This pinion sits on the servo motor that turns a robot arm's waist, and drives a larger gear beside it. Distances run from the motor's mounting face along its shaft.

- Shaft: 24 mm, from a 32 mm collar at 7 mm to its end at 60 mm, with an M8 thread in the end. Its key is 8 mm wide, stands 3 mm proud and runs from 26 to 57 mm.
- Mating gear: 86 teeth, module 2, 20°, no profile shift, teeth 0.04 mm thin; face from 42 to 58 mm; centres 110 mm apart.
- Play at the teeth: under 0.1 mm.
- The motor goes in with the pinion already on it, through a 58 mm bore whose floor is at 72 mm.
- 12 N m in both directions, up to 4,000 rpm, in grease.
- 1,500 a year.

Centres of 110 mm at module 2 leave 2 × 110 / 2 − 86 = 24 teeth. The tip is then 52 mm across and passes the 58 mm bore.

The tooth force is 12 / 0.024 = 500 N. That bends the teeth by only 500 / (16 × 2 × 0.34) = 46 MPa, but the pitch line runs at 10 m/s and reverses constantly. I take 16MnCr5, hobbed and case-hardened, with the bore ground.

The teeth are 20 mm wide, so they cover the mate's 16 mm with at least 1.5 mm to spare at each end. A 40 mm hub, 33.5 mm long, reaches back to the motor's collar. It's smaller than the 43 mm root circle, so the hob runs out freely.

The bore is 53.5 mm long on 53 mm of shaft. An end screw and washer therefore clamp the pinion against the collar, not the shaft's end. The keyway runs right through. Teeth 0.04 mm thin give 0.08 mm of play.

CAD program (CadQuery, mm):

```python
"""Waist pinion. z = 0 is its toothed end, 60.5 mm from the motor's mounting face; z runs back toward the motor."""

import math
import cadquery as cq

LEAD_IN = 0.5
BACKLASH = 0.04
DRAW = 0.5  # by which a shaft ends short, so that its screw clamps what sits on it
KEY = (8, 3.3)  # DIN 6885: width, depth in the hub

SHAFT, REACH = 24, 60
SHAFT_COLLAR = 7

MODULE, TEETH, WIDTH = 2, 24, 20
TIP = MODULE * (TEETH + 2)
HUB = 40
LENGTH = REACH - SHAFT_COLLAR + DRAW


def spaced(count, first=0):
    return [first + 360 * k / count for k in range(count)]


def turn():
    """The blank, with a chamfer on each outer corner and at both ends of the bore."""
    tip, hub, bore = TIP / 2, HUB / 2, SHAFT / 2
    section = [
        (bore + LEAD_IN, 0),
        (tip - LEAD_IN, 0),
        (tip, LEAD_IN),
        (tip, WIDTH - LEAD_IN),
        (tip - LEAD_IN, WIDTH),
        (hub, WIDTH),
        (hub, LENGTH - LEAD_IN),
        (hub - LEAD_IN, LENGTH),
        (bore + LEAD_IN, LENGTH),
        (bore, LENGTH - LEAD_IN),
        (bore, LEAD_IN),
    ]
    return cq.Workplane("XZ").polyline(section).close().revolve(360, (0, 0, 0), (0, 1, 0))


def keyway():
    width, depth = KEY
    return cq.Workplane("XY").box(SHAFT / 2 + depth, width, LENGTH, centered=(False, True, False))


def tooth_gap():
    """An involute gap of 20 degrees, centred on x."""
    pressure = math.radians(20)
    pitch = MODULE * TEETH / 2
    base, root, top = pitch * math.cos(pressure), pitch - MODULE * 1.25, TIP / 2 + 0.1
    thick = MODULE * math.pi / 2 - BACKLASH

    def flank(r, side):
        roll = math.acos(min(base / r, 1))
        half = math.pi / TEETH - thick / (2 * pitch) - math.tan(pressure) + pressure + math.tan(roll) - roll
        return (r * math.cos(half), side * r * math.sin(half))

    arcs = 3  # a pinion's flank curves too unevenly for one
    radii = [base + (top - base) * (k / arcs) ** 2 for k in range(arcs + 1)]

    gap = cq.Workplane("XY").moveTo(*flank(root, -1)).lineTo(*flank(base, -1))
    for a, b in zip(radii, radii[1:]):
        gap = gap.threePointArc(flank((a + b) / 2, -1), flank(b, -1))
    gap = gap.threePointArc((top + 2, 0), flank(top, 1))
    radii.reverse()
    for a, b in zip(radii, radii[1:]):
        gap = gap.threePointArc(flank((a + b) / 2, 1), flank(b, 1))
    return gap.lineTo(*flank(root, 1)).close().extrude(WIDTH)


piece = turn().cut(keyway())

# a tooth lies on x
gap = tooth_gap()
for angle in spaced(TEETH, 180 / TEETH):
    piece = piece.cut(gap.rotate((0, 0, 0), (0, 0, 1), angle))

result = piece
```
